Floor member of a motion platform for indoor hire, 150 a year, under 30 kg and within an 850 mm square. Three legs, each pressing with up to 4 kN through a welded 6 mm steel pad, stand 290 mm from the centre at 90°, 210° and 330°. From each leg point (outward, left) come M10 bolts (±47.5, ±58), 6 mm dowels (57, 70) and (57, −46), 17.7 mm anchor-sleeve spigots (0, ±95), and 50 mm rubber feet on M6 screws (46, ±99). A drive box has its axes at (−3, −40), turned −17°: M4 at (±131, ±24), (−110, 94), (−79, 148), (71, 148); M5 at (−87.5, 102), (59.5, 102). Cable clips take M5 at (−2, −254), (−129, −264), (−83, −224), (−72, −255), (42, −95).

The plate has to join three heavily loaded feet and take many small screws, so I use one flat piece of 10 mm S235. It is laser-cut, then drilled and tapped for the smaller screws, and it welds to the steel pads. The M10 threads and the dowel holes are tapped and reamed through pad and plate together after welding, so that they run true from one into the other. With a 6 mm pad on top, each M10 has 16 mm to be tapped in; the smaller screws have the full 10 mm.

The outline is a triangle with cut corners: short sides 226 mm long, 362 mm from the centre, and long sides of 514 mm. It is 740 mm wide. The corners reach just far enough that each 50 mm foot stays inside the edge. The feet stand close to the leg bolts, so leg thrust has a short way through the plate to the floor.

One window of 105 × 105 mm and two of 60 × 105 mm take out 1.9 kg, leaving about 24 kg. The sleeve holes are 18 mm, which gives the 17.7 mm spigots 0.3 mm of play for welding.

The part in CadQuery (millimetres):

```python
"""Base plate."""

import math
import cadquery as cq

AZIMUTHS = (90, 210, 330)
HINGE_R = 290  # foot hinges, from the middle
BASE_APOTHEM, BASE_END, BASE_T, BASE_CORNER = 362, 226, 10, 3
FRONT_WINDOW, FRONT_WINDOW_Y = (105, 105), -173
SIDE_WINDOW, SIDE_WINDOW_AT = (60, 105), (160, 75)
WINDOW_CORNER = 5
FOOT_M = 6
FOOT_AT = (336, 99)  # outward and sideways at each leg: in the corners of the base
ANCHOR_Y = 95
SLEEVE_SEAT = 18
BLOCK_BOLTS = 95
BLOCK_M = 10
BLOCK_Y = 58  # each side of the leg
DOWEL_D = 6
DOWEL_AT = (57, 12)
BOX_AT, BOX_TURN = (-3, -40), -17
BOX_W = 104
EAR_SLOTS = (262, 48)
RESISTOR_AT = (-14, 102)
RESISTOR_HOLES = 147
GUARD_X = -4
GUARD_DEEP = 88
GUARD_SCREWS = 150
GUARD_SCREW_OUT = 8
BOND_AT = (-110, 35)
BOND_Y = 94
CLAMP_REACH = 12
CLAMP_AT = {"mains": (-2, -242, 180), "left": (-141, -264, 270), "right": (-82, -212, 175), "rear": (-74, -243, 190), "stop": (30, -95, 90)}  # x, y, heading
GUARD_FOOT_SCREWS = [(GUARD_X + a * GUARD_SCREWS / 2, BOX_W / 2 + GUARD_DEEP + GUARD_SCREW_OUT) for a in (-1, 1)]


def grid(width, depth):
    """The four corners of a centred hole pattern."""
    return [(a * width / 2, b * depth / 2) for a in (-1, 1) for b in (-1, 1)]


def polar(radius, angle, side=0):
    """The point that lies radius out along that direction, and side to the left of it."""
    c, s = math.cos(math.radians(angle)), math.sin(math.radians(angle))
    return radius * c - side * s, radius * s + side * c


def on_base(x, y):
    """Where a point of the drive box's plan lies on the base."""
    u, v = polar(x, BOX_TURN, y)
    return BOX_AT[0] + u, BOX_AT[1] + v


def clamp_screw(name):
    """The screw of a P-clip, to the left of its cable. The stop lead's clip hangs under the base, with its screw to the right."""
    x, y, heading = CLAMP_AT[name]
    u, v = polar(0, heading, -CLAMP_REACH if name == "stop" else CLAMP_REACH)
    return x + u, y + v


BASE_CORNERS = [polar(BASE_APOTHEM, a, side * BASE_END / 2) for a in AZIMUTHS for side in (-1, 1)]
BLOCK_HOLES = grid(BLOCK_BOLTS, 2 * BLOCK_Y)
DOWELS = [(DOWEL_AT[0], DOWEL_AT[1] + side * BLOCK_Y) for side in (-1, 1)]
ANCHORS = [(0, side * ANCHOR_Y) for side in (-1, 1)]
BASE_BOLTS, BASE_DOWELS, BASE_ANCHORS = [[polar(HINGE_R + x, a, y) for a in AZIMUTHS for x, y in spots] for spots in (BLOCK_HOLES, DOWELS, ANCHORS)]
BASE_THREADS = {
    BLOCK_M: BASE_BOLTS,
    FOOT_M: [polar(FOOT_AT[0], a, side * FOOT_AT[1]) for a in AZIMUTHS for side in (-1, 1)],
    5: [on_base(RESISTOR_AT[0] + side * RESISTOR_HOLES / 2, RESISTOR_AT[1]) for side in (-1, 1)]
       + [clamp_screw(name) for name in CLAMP_AT],
    4: [on_base(x, y) for x, y in [*grid(*EAR_SLOTS), (BOND_AT[0], BOND_Y), *GUARD_FOOT_SCREWS]],
}

base = cq.Workplane("XY").polyline(BASE_CORNERS).close().extrude(BASE_T).edges("|Z").fillet(BASE_CORNER)

for size, places in (
    (FRONT_WINDOW, [(0, FRONT_WINDOW_Y)]),
    (SIDE_WINDOW, [SIDE_WINDOW_AT, (-SIDE_WINDOW_AT[0], SIDE_WINDOW_AT[1])]),
):
    windows = cq.Workplane("XY").pushPoints(places).rect(*size).extrude(BASE_T).edges("|Z").fillet(WINDOW_CORNER)
    base = base.cut(windows)

for d, places in (*BASE_THREADS.items(), (DOWEL_D, BASE_DOWELS), (SLEEVE_SEAT, BASE_ANCHORS)):
    base = base.faces(">Z").workplane(origin=(0, 0, 0)).pushPoints(places).hole(d)

result = base
```
